- The job: hinge pin for the swinging half of a seat tube clamp, which must still swing freely once the pin is in for good.
- It passes, from below, through a 3 mm steel cheek with a 5.0 mm hole, a knuckle 11.6 mm high with a 5.0 mm hole, and a 2.3 mm steel deck with a 4.2 mm hole.
- The cheeks stand 12.7 mm apart, face to face.
- The eye round the lower hole is 8.4 mm across.
- With the clamp tight, the knuckle pulls sideways with about 4900 N, shared by both cheeks.
- Rain and road salt; one per clamp, 1,000,000 a year.

A pin riveted straight through would draw the two cheeks together and pinch the knuckle. So the shank has a shoulder: 4.9 mm diameter for 15.7 mm, the lower cheek plus the gap, then 4.1 mm through the deck. The shoulder stops against the deck's underside, and the tail is riveted over on top to a 5.8 mm head. The knuckle keeps 1.1 mm of end play.

The 7.5 mm head fits on the lower eye. Each end takes about 2450 N in shear: 130 MPa in the 4.9 mm shank and 186 MPa in the 4.1 mm tail. Bending adds to that unless the knuckle bears close to the cheeks, so the margin has to be tested.

It is cold headed from 23MnB4 wire, which gives strength without hardening and leaves a tail that can still be riveted. Zinc plate keeps the rust off.

The part in CadQuery (millimetres):

```python
"""Hinge rivet, drawn as riveted and upside down: in the clamp the 7.5 mm head is below. Before riveting, the tail is a plain 4.1 mm, about 4.7 mm long."""

import cadquery as cq

BASE_T = 2.3
COLLAR_Z = -15
HINGE_BORE = 5
HINGE_HOLE = 4.2
FOOT_T = 3
PLAY = 0.1


def stepped(head, *steps, edge=0.4):
    """A headed pin, its bearing face on z = 0 and its shank toward -z; head and steps as (diameter, length)."""
    pin = cq.Workplane("XY").circle(head[0] / 2).extrude(head[1]).faces(">Z").edges().fillet(edge)
    z = 0
    for d, length in steps:
        pin = pin.union(cq.Workplane("XY", origin=(0, 0, z)).circle(d / 2).extrude(-length))
        z -= length
    return pin.faces("<Z").edges().chamfer(0.3)


HINGE_RIVET = (7.5, 1.2), (HINGE_BORE - PLAY, FOOT_T - COLLAR_Z - BASE_T), (HINGE_HOLE - PLAY, BASE_T), (5.8, 1.2)

result = stepped(*HINGE_RIVET)
```
